100,000 times a year, a toy dinosaur needs the inner half of its right leg, which turns in the body by 30 degrees each way and may carry the toy's full 5.4 N. From the hip axis, x rearward, y up and z inward from the joint with the outer half, the body has a bore that tapers from 12.47 mm across at z = 10.6 to 12.2 mm at z = 23.1, and round it three curved grooves, 3.85 mm wide and 1.5 mm deep, at a radius of 9.3 mm, centred at 30, 150 and 270 degrees and allowing that swing. A cap with a hexagonal key, 8.26 mm across flats and 2.3 mm long, closes the bore's far end with a 2.6 x 8 mm screw; the outer half has 2.75 mm sockets at (-15, -101) and (7, -87) and screw bosses at (-15, -25), (0, 15) and (-1, -53), and the floor is at y = -109. A boot slides on from the toes and clips to each half with two nubs: those for this half, 1.8 mm wide at the tip and with 45 degree flanks, reach in to z = 8.5 at (11, -63.5) and to z = 7.6 at (9, -102).

The leg and its bearing are one moulding in ABS, which saves a separate axle. A hub, 12 mm across at its end and tapered like the bore to 12.27 mm at its root, runs the full 12.5 mm of the bore. With 0.2 mm of play it tilts by 0.9 degrees, or about 1.7 mm at the sole.

The hub ends at z = 23.3, 0.2 mm beyond the bore, so the cap tightens on the hub and leaves the leg free to turn. A hexagonal socket, 8.2 mm across flats, grips the cap's key by 0.06 mm, and a pilot hole below takes the screw. The hub is cored round that screw's boss, which keeps its wall near 1.8 mm and avoids sink marks on the journal.

Three lugs, 3.6 mm across, run in the grooves and end the swing. Two pegs locate the outer half, and counterbored holes take the joint's screws from this hidden side. The shell is 2 mm thick and its sole is flat.

CAD program (CadQuery, mm):

```python
"""Right leg inner.

X runs rearward, Y up from the floor and Z inward from the joint with the outer half. The hip axis, from which the brief measures x and y, is at HIP.
"""

import math
import cadquery as cq

HIP = (187, 109)
DRAFT, SLIGHT = 1.0, 0.6  # on walls; on ribs, posts and holes
SHELL = 2.0  # wall of the animal
SINK = 1.5  # bodies run this far past the parting plane and are trimmed there
TALL = 34  # reaches through any half shell
SEAM, SEAM_DEPTH = 0.8, 0.35  # engraved panel lines and wrinkles
NUB = 1.8  # armour clips on: its walls spring apart, and 45 degree nubs, this wide at the tip, drop into dimples of the skin
DEEP = 0.6
LEAD = 0.3  # lead-in chamfer
PEG, PEG_LENGTH, PEG_POST = 2.6, 3.5, 4.8
SCREW_LENGTH = 8
PILOT, CLEAR, WELL = 2.0, 2.9, 5.3
SCREW_SEAT = 1.6  # floor under a screw's head
PILOT_BOSS, WELL_BOSS = 5.2, 7.8


def slope(length, draft):
    """How far a wall leans over that length."""
    return length * math.tan(math.radians(draft))


def section(x, low, high, wide, full, sink):
    """Half outline across X: low to high in Y and wide in Z. full: 2 is an ellipse, 4 is nearly square."""
    k = 8 / 3 * (2 ** (-1 / full) - 0.5)
    mid, half, rise = (low + high) / 2, (high - low) / 2, wide + sink
    lean = min(slope(rise, 2 * DRAFT), 0.1 * half)
    start, top, end = cq.Vector(x, low, -sink), cq.Vector(x, mid, wide), cq.Vector(x, high, -sink)
    tangents = [cq.Vector(0, 6 * lean, 6 * k * rise), cq.Vector(0, 6 * k * half, 0), cq.Vector(0, 6 * lean, -6 * k * rise)]
    arch = cq.Edge.makeSpline([start, top, end], tangents=tangents, parameters=[0, 0.5, 1], scale=False)
    return cq.Wire.assembleEdges([arch, cq.Edge.makeLine(end, start)])


def domed(row, depth, keep):
    """Rows that close an end over depth; keep is the share of the height that stays at the tip."""
    x, low, high, wide, full = row
    mid, half = (low + high) / 2, (high - low) / 2
    return [(x + depth * (1 - math.sqrt(1 - f * f)), mid - half * (keep + (1 - keep) * f), mid + half * (keep + (1 - keep) * f), wide * f, full)
            for f in (0.1, 0.25, 0.4, 0.55, 0.7, 0.82, 0.92, 1)]


def evened(rows, count):
    """Rows at even steps on curves that pass through the given ones without overshooting."""
    steps = [math.hypot(b[0] - a[0], max(abs(v - u) for u, v in zip(a[1:4], b[1:4]))) for a, b in zip(rows, rows[1:])]
    rates = [[(v - u) / h for u, v in zip(a, b)] for a, b, h in zip(rows, rows[1:], steps)]
    slopes = [rates[0], *([2 * p * q / (p + q) if p * q > 0 else 0 for p, q in zip(a, b)] for a, b in zip(rates, rates[1:])), rates[-1]]
    out = []
    for i in range(count):
        s, k = i * sum(steps) / (count - 1), 0
        while k < len(steps) - 1 and s > steps[k]:
            s, k = s - steps[k], k + 1
        t, h = s / steps[k], steps[k]
        out.append([(1 + 2 * t) * (1 - t) ** 2 * a + t * (1 - t) ** 2 * h * p + t * t * (3 - 2 * t) * b + t * t * (t - 1) * h * q
                    for a, b, p, q in zip(rows[k], rows[k + 1], slopes[k], slopes[k + 1])])
    return out


class Form:
    """A sculpted half body: rows of (place, low, high, half width, fullness).

    start, end: (depth, keep) rounds that end. upright: the rows follow each other in Y, and low and high are in X."""

    def __init__(self, rows, start=None, end=None, upright=False, count=18):
        self.rows, self.start, self.end, self.upright, self.count = rows, start, end, upright, count

    def __call__(self, grow=0.0):
        """The solid, grown or shrunk all round."""
        rows = []
        for k, row in enumerate(self.rows):
            a, b = self.rows[max(k - 1, 0)], self.rows[min(k + 1, len(self.rows) - 1)]
            low, high, wide = (grow * math.hypot(1, (b[i] - a[i]) / (b[0] - a[0])) for i in (1, 2, 3))
            rows.append((row[0], row[1] - low, row[2] + high, row[3] + wide, row[4]))
        for way, how in ((1, self.start), (-1, self.end)):
            first, *rest = rows[::way]
            first = (first[0] - way * grow * (1 if how else -0.1), *first[1:])
            rows = ((domed(first, way * (how[0] + grow), how[1]) if how else [first]) + rest)[::way]
        solid = cq.Solid.makeLoft([section(*row, SINK - 0.17 * grow) for row in evened(rows, self.count)])
        if self.upright:
            solid = solid.mirror(cq.Vector(1, -1, 0), cq.Vector(0, 0, 0))
        return cq.Workplane(obj=solid)


def band(points, width):
    """The outline of a strip along a line of points."""
    spots, left, right = [cq.Vector(*p) for p in points], [], []
    for k, p in enumerate(spots):
        u = (p - spots[k - 1] if k else spots[1] - p).normalized()
        v = (spots[k + 1] - p).normalized() if k + 1 < len(spots) else u
        side = cq.Vector(-u.y - v.y, u.x + v.x) * (width / 2 / (1 + u.dot(v)))
        left.append(((p + side).x, (p + side).y))
        right.append(((p - side).x, (p - side).y))
    return left + right[::-1]


def turned(at, profile):
    """A solid of revolution about Z through at, from corners (radius, z)."""
    plane = cq.Plane(origin=(*at, 0), xDir=(0.6, 0.8, 0), normal=(0.8, -0.6, 0))
    return cq.Workplane(plane).polyline(profile).close().revolve(360, (0, 0), (0, 1))


def post(at, d, z0, z1, draft=DRAFT):
    """A round of diameter d at z0, narrowing by draft toward z1."""
    return turned(at, [(0, z0), (d / 2, z0), (d / 2 - slope(abs(z1 - z0), draft), z1), (0, z1)])


def pin(at, d, z0, z1, draft=0.0):
    """A round from z0 to z1, where it is d across and has a lead-in."""
    root = d / 2 + slope(abs(z1 - z0), draft)
    return turned(at, [(0, z0), (root, z0), (d / 2, z1 - math.copysign(LEAD, z1 - z0)), (d / 2 - LEAD, z1), (0, z1)])


def bore(at, d, z0, z1, draft=SLIGHT):
    """A hole that opens at z0 with a lead-in and ends at z1, where it is d across."""
    way = math.copysign(1, z1 - z0)
    mouth = d / 2 + slope(abs(z1 - z0), draft)
    return turned(at, [(0, z0 - way * 0.2), (mouth + LEAD + 0.2, z0 - way * 0.2), (mouth, z0 + way * LEAD), (d / 2, z1), (0, z1)])


def boss(at, d, z0=-4.0):
    """A post that stands on the inside of a shell and ends at z0, where it is d across."""
    return post(at, d, z0, TALL, -SLIGHT)


def dimple(at, z, depth):
    """The seat of a nub, which bears on its flank."""
    return turned(at, [(0, z - depth - 0.2), (NUB / 2 - 0.2, z - depth - 0.2), (NUB / 2 + 2.5, z - depth + 2.5), (0, z - depth + 2.5)])


def well(at):
    """Counterbore for a screw, from the outside down to its seat, and its clearance hole."""
    return turned(at, [(0, -1), (CLEAR / 2, -1), (CLEAR / 2, SCREW_SEAT), (WELL / 2, SCREW_SEAT), (WELL / 2 + slope(TALL, SLIGHT), TALL), (0, TALL)])


HIP_HUB = 12
HIP_FACE = 20.9
HIP_PAD = 25
HIP_TUBE_END = 8.4
HIP_STOPS, HIP_STOP, HIP_STOP_RADIUS, HIP_STOP_DEPTH = (30, 150, 270), 3.6, 9.3, 1.5  # three lugs on the leg run in curved grooves
HIP_END = HIP_TUBE_END - 0.2  # of the hub
HIP_KEY = 8.2
HIP_KEY_DEPTH = 2.5
HIP_CAP_THICKNESS = 2
HIP_WELL_DEPTH = 2.3

STANCE = 31.5  # from the middle to a leg's parting plane
LEG = Form([(-2, 184, 206.5, 7.6, 2.5), (14, 183, 206.5, 7.8, 2.5), (27, 180.5, 206.3, 8, 2.5), (40, 179, 206, 8.5, 2.4), (49, 175.5, 203.5, 9.6, 2.3),
            (58, 161.5, 199, 11, 2.3), (68, 153.5, 194.5, 11.6, 2.3),
            (80, 152.8, 198, 11, 2.3), (95, 157.5, 208, 10.2, 2.4), (135, 161, 213, 9.9, 2.4)], end=(26, 0), upright=True, count=22)
FOOT = Form([(152, -9, 11.5, 5.4, 2.4), (171, -14, 17.3, 7.2, 2.4), (183, -16, 21, 8.3, 2.4), (200, -15, 16.5, 8.6, 2.4), (212, -11, 13, 6.6, 2.4)], start=(6, 0.5),
            end=(5, 0.7), count=16)
TOE_WEB, SOLE = 1.5, -0.05  # the soles are level with the floor at their parting
LEG_WRINKLES = [[(151, y), (162, y - 2), (178, y + 3), (197, y + 11)] for y in (60, 63.5, 67, 70.5, 74)]
LEG_SCREWS = [(172, 84), (187, 124), (186, 56)]
LEG_PEGS = [(172, 8), (194, 22)]
SHIN_NUB, FOOT_NUB = {(198, 45.5): (9.1, DEEP)}, {(196, 7): (8.2, DEEP)}  # they hold the boot
HUB_ROOT, HUB_END = STANCE - HIP_FACE - 0.1, STANCE - HIP_END  # the hub's shoulder and end, from the leg's parting plane
HIP_PILOT_END = HUB_END + HIP_CAP_THICKNESS - HIP_WELL_DEPTH - SCREW_LENGTH - 0.7

# Leg and foot, with wrinkles engraved behind the knee
skin = LEG()
core = LEG(-SEAM_DEPTH)
for line in LEG_WRINKLES:
    stamp = cq.Workplane("XY", origin=(0, 0, -3)).polyline(band(line, SEAM)).close().extrude(TALL + 3)
    skin = skin.cut(stamp.cut(core))
skin = skin.union(FOOT())

# the sole is flat from heel to toe, so that the figure stands without its boots
above_floor = (
    cq.Workplane("YZ", origin=(140, 0, 0))
    .polyline([(SOLE, -3), (145, -3), (145, TALL), (SOLE + slope(TALL + 3, DRAFT), TALL)])
    .close()
    .extrude(90)
)
skin = skin.intersect(above_floor)

# Flats for dimples where the skin falls away
for at, (z, _) in SHIN_NUB.items():
    skin = skin.union(post(at, 6.2, z - 3, z, 5))
for at, (z, depth) in {**SHIN_NUB, **FOOT_NUB}.items():
    skin = skin.cut(dimple(at, z, depth))

# Hip pad, stops and keyed hub
stops = (
    cq.Workplane("XY", origin=(*HIP, HUB_ROOT - 0.5))
    .polarArray(HIP_STOP_RADIUS, HIP_STOPS[0], 360, len(HIP_STOPS))
    .circle(HIP_STOP / 2)
    .extrude(HIP_STOP_DEPTH + 0.4)
)
key = (
    cq.Workplane("XY", origin=(*HIP, HUB_END - HIP_KEY_DEPTH))
    .polygon(6, 2 * HIP_KEY / math.sqrt(3))
    .extrude(TALL - HUB_END + HIP_KEY_DEPTH)
)
skin = (
    skin.union(post(HIP, HIP_PAD - 2, 8.5, HUB_ROOT))
    .union(stops)
    .union(pin(HIP, HIP_HUB, 9, HUB_END, SLIGHT))
    .cut(key)
    .cut(bore(HIP, PILOT, HUB_END - HIP_KEY_DEPTH, HIP_PILOT_END))
)
for at in LEG_SCREWS:
    skin = skin.cut(well(at))

# The room inside, less the toe web and the bosses
web = (
    cq.Workplane("YZ", origin=(140, 0, 0))
    .polyline([(-30, -4), (TOE_WEB + SHELL, -4), (TOE_WEB + SHELL + slope(TALL + 4, SLIGHT), TALL), (-30, TALL)])
    .close()
    .extrude(90)
)
room = LEG(-SHELL).union(FOOT(-SHELL)).cut(web)
for at in LEG_PEGS:
    room = room.cut(boss(at, PEG_POST))
for at in LEG_SCREWS:
    room = room.cut(boss(at, WELL_BOSS))
room = room.union(post(HIP, HIP_HUB - 3.2, 5, HUB_END - HIP_KEY_DEPTH - SCREW_SEAT, SLIGHT))  # the hub is cored round the screw's boss
room = room.cut(boss(HIP, PILOT_BOSS, HIP_PILOT_END - 1.4))

# Skin less room, trimmed at the parting plane
below_parting = cq.Workplane("XY", origin=(185, 70, -10)).rect(100, 200).extrude(10)
part = skin.cut(room).cut(below_parting)

for at in LEG_PEGS:
    part = part.union(pin(at, PEG, 0.8, -PEG_LENGTH))

result = part
```
